An undriven wheel of a tracked toy turns with this shaft, which overhangs two ball bearings. One shaft must suit two places on the vehicle. Distances run inward from the shaft's outer end.

1. A hub with a D bore takes the first 8.5 mm. It grips a shaft of 3.98 mm with a flat 1.5 mm from the axis.
2. The bearings have 4 mm bores and are 3 mm wide. Their centres are at 22.0 and 44.6 mm in the lower place, and at 26.0 and 48.6 mm in the upper.
3. An outer collar's M2 grub screw bears on a flat at 17.25 mm (lower) or 21.25 mm (upper).
4. An inner collar, 6 mm long, starts at 46.1 or 50.1 mm. Its grub screw bears on the round.
5. The wheel loads the shaft at 5.5 mm, with 40 N in the lower place and, when a hand leans on the wheel, 60 N in the upper.
6. The shaft must slide through bearings and collars by hand, and not rust indoors.
7. 20,000 are needed a year.

Two places with one shaft means sizing for the further reach of each neighbour. The upper inner collar ends at 56.1 mm, so the shaft is 56 mm long. The upper outer grub screw reaches to 22.25 mm, so the flat runs 24 mm.

In the lower place that flat passes under the outer bearing, where bending peaks: 40 N × 16.5 mm = 660 N mm. The D section there has a modulus of about 5.15 mm³, which gives 128 MPa. In the upper place the flat ends just before the bearing, and 60 N × 18.5 mm gives 216 MPa there. Soft stainless steel 304 yields near that, so the wire must be cold-drawn. It needs no plating that would spoil the fit.

Blanks are cut from wire and pointed in a header, which forms the 0.4 mm chamfers that lead the shaft into its neighbours. The round is then ground centreless to 3.98 mm, 0.02 mm under the bearing's bore. The flat is milled last, because a shaft that already had it would not turn evenly in the grinder and would come out of round. Its edges are deburred, so that the shaft still slides through the bearings.

CAD program (build123d, mm):

```python
"""Idler shaft. From the hub's end at z = 0 downward, with the flat toward +x."""

from build123d import *

SHAFT_D, SHAFT_L, SHAFT_FLAT, SHAFT_FLAT_L, SHAFT_CHAMFER = 3.98, 56, 1.5, 24, 0.4
DOWN = (Align.CENTER, Align.CENTER, Align.MAX)

with BuildPart() as shaft:
    Cylinder(SHAFT_D / 2, SHAFT_L, align=DOWN)
    chamfer(shaft.edges().filter_by(GeomType.CIRCLE), SHAFT_CHAMFER)
    with Locations((SHAFT_FLAT, 0, 0)):
        Box(SHAFT_D, SHAFT_D, SHAFT_FLAT_L, align=(Align.MIN, Align.CENTER, Align.MAX), mode=Mode.SUBTRACT)

result = shaft.part
```
